- Holds the loudspeaker inside the back of a talking waiter robot; 120 a year.
- Datum: the speaker's axis, which is level and midway between two upright steel posts.
- Posts: 20 mm square tube, centres at x = ±92 mm, rear faces flush. The plate joins these faces for good.
- Speaker: 78 mm square front frame, 71 mm round basket that reaches 34 mm forward between the posts, four holes on a 63 mm square, 178 g. It is fitted and changed from the rear.
- Load: the speaker's weight and its vibration, indoors.

With only 178 g to carry, the plate is sized by its joints. It is 3 mm S235, laser-cut, tapped M3 and welded to the posts, which are steel too. Three millimetres gives an M3 screw six turns of thread, so the speaker comes off from behind with no nuts to hold in front.

The plate is 194 mm wide. It laps each post by 15 mm and stops 5 mm short of the post's outer edge, which leaves a ledge for the fillet weld. A 73 mm hole clears the basket by 1 mm all round and still leaves about 6.5 mm of steel beside each thread. The height is 100 mm, so the speaker's frame lies fully on the plate.

The part in build123d (millimetres):

```python
"""Speaker plate."""

from build123d import *

SHEET = 3
POST = 20
POST_X = 92
SPEAKER_PLATE_H, SPEAKER_CUT, SPEAKER_PITCH = 100, 73, 63


def speaker_plate_outline():
    with BuildSketch() as plate:
        RectangleRounded(2 * POST_X + POST / 2, SPEAKER_PLATE_H, 3)
        Circle(SPEAKER_CUT / 2, mode=Mode.SUBTRACT)
    return plate.sketch


with BuildPart() as plate:
    extrude(speaker_plate_outline(), amount=SHEET)
    with GridLocations(SPEAKER_PITCH, SPEAKER_PITCH, 2, 2):
        Hole(1.5)  # M3

result = plate.part
```
